Please design the mount for the obstacle radar on the nose of a spraying drone. It fixes to the front of the plastic tank, on two bosses with M4 threads at x ±15; the datum is midway between them on their faces, with y pointing forward. The radar is a box 62 mm wide, 62 mm high and 18 mm deep, weighs 95 g, and has one M4 thread in the middle of each side. Put that cross axis at y 20. The beam has to look up by about 10°, and we want to set the angle at assembly. The radar's cable leaves from its top, so keep that free. Expect rotor vibration, spray mist and a daily wash. 3,000 a year.

One thread in each side means the radar can pivot on its own screws, so a simple U gives the tilt without slots. The U is 2 mm 5052-H32 sheet, which bends at a 2 mm inside radius without cracking. Its cheeks stand 62 mm apart inside, to suit the radar, and their 4.5 mm holes lie 20 mm in front of the bosses.

At 10° the radar's rear corner reaches 31 sin 10° + 9 cos 10° = 14 mm behind the pivot. The back plate's front face is 18 mm behind it, so the box swings clear. The bracket is only 26 mm high, which leaves the cable and most of the housing open.

Two 4.5 mm holes at ±15 mm take the boss screws. At 3,000 a year laser cutting and two bends need no special tool. Tumbling breaks the edges before anodising.

The part in build123d (millimetres):

```python
"""Radar bracket, drawn lying on its back plate. The origin is the brief's datum, but z points forward here and y up the tank.
TANK_RECESS and RADAR_Y are places along the whole drone, where forward is negative; they put the cross axis 20 in front of the bosses."""

import math
from collections import namedtuple
from build123d import *

M4_CLEAR = 4.5
TANK_RECESS = -147
INSERT_T = 4
SHEET_T, BEND_R = 2, 2
RADAR = (62, 18, 62)
RADAR_Y = -171
RADAR_SCREW = 15
RADAR_BRACKET_H = 26
UP, DOWN = Vector(0, 0, 1), Vector(0, 0, -1)


def corners(x, y):
    return [(x, y), (-x, y), (-x, -y), (x, -y)]


Flange = namedtuple("Flange", "start end angle height")  # the bend begins on this edge of the base, with the base on its left


def bent_flange(flange):
    """A bend and the leg beyond it; a positive angle folds up."""
    start, end = Vector(flange.start), Vector(flange.end)
    along, up = (end - start).normalized(), math.copysign(1, flange.angle)
    centre, turn = Vector(0, SHEET_T / 2 + up * (BEND_R + SHEET_T / 2)), flange.angle
    with BuildPart() as leg:
        with BuildSketch(Plane(end, along.cross(UP), -along)):
            with BuildLine():
                tips = []
                for z in (0, SHEET_T):
                    arc = [centre + (Vector(0, z) - centre).rotate(Axis.Z, share * turn) for share in (0, 0.5, 1)]
                    ThreePointArc(*arc)
                    tips.append(arc[-1] + Vector(flange.height, 0).rotate(Axis.Z, turn))
                    Line(arc[-1], tips[-1])
                Line(*tips)
                Line((0, 0), (0, SHEET_T))
            make_face()
        extrude(amount=(end - start).length)
    return leg.part


def flange_face(flange):
    """The face of a leg that continues the base's underside: x up the leg from the bend's end, origin in the middle of its width."""
    start, end = Vector(flange.start), Vector(flange.end)
    along = (end - start).normalized()
    pivot = Axis((start + end) / 2 + UP * (SHEET_T / 2 + math.copysign(BEND_R + SHEET_T / 2, flange.angle)), -along)
    return Plane(pivot.position + ((start + end) / 2 - pivot.position).rotate(Axis((0, 0, 0), -along), flange.angle),
                 along.cross(UP).rotate(Axis((0, 0, 0), -along), flange.angle), DOWN.rotate(Axis((0, 0, 0), -along), flange.angle))


Bracket = namedtuple("Bracket", "base flanges holes flange_holes window", defaults=((), None))
RADAR_X, RADAR_BACK = RADAR[0] / 2 - BEND_R, TANK_RECESS - INSERT_T
RADAR_REACH = RADAR_BACK - RADAR_Y - BEND_R - SHEET_T
RADAR_BRACKET = Bracket(corners(RADAR_X, RADAR_BRACKET_H / 2),
                        [Flange((s * RADAR_X, -s * RADAR_BRACKET_H / 2), (s * RADAR_X, s * RADAR_BRACKET_H / 2), 90, RADAR_REACH + 7) for s in (1, -1)],
                        [((x, 0), M4_CLEAR) for x in (RADAR_SCREW, -RADAR_SCREW)], [(k, RADAR_REACH, M4_CLEAR) for k in (0, 1)])


def bracket_base(bracket):
    with BuildSketch() as base:
        Polygon(*bracket.base, align=None)
        if bracket.window:
            with Locations(bracket.window[0]):
                RectangleRounded(*bracket.window[1], 12, mode=Mode.SUBTRACT)
        for spot, d in bracket.holes:
            with Locations(spot):
                Circle(d / 2, mode=Mode.SUBTRACT)
    return base.sketch


bracket = RADAR_BRACKET

with BuildPart() as sheet:
    extrude(bracket_base(bracket), SHEET_T)
    add([bent_flange(flange) for flange in bracket.flanges])
    for k, up, d in bracket.flange_holes:
        with Locations(flange_face(bracket.flanges[k]).location * Pos(up, 0, 0)):
            Cylinder(d / 2, 3 * SHEET_T, mode=Mode.SUBTRACT)

result = sheet.part
```
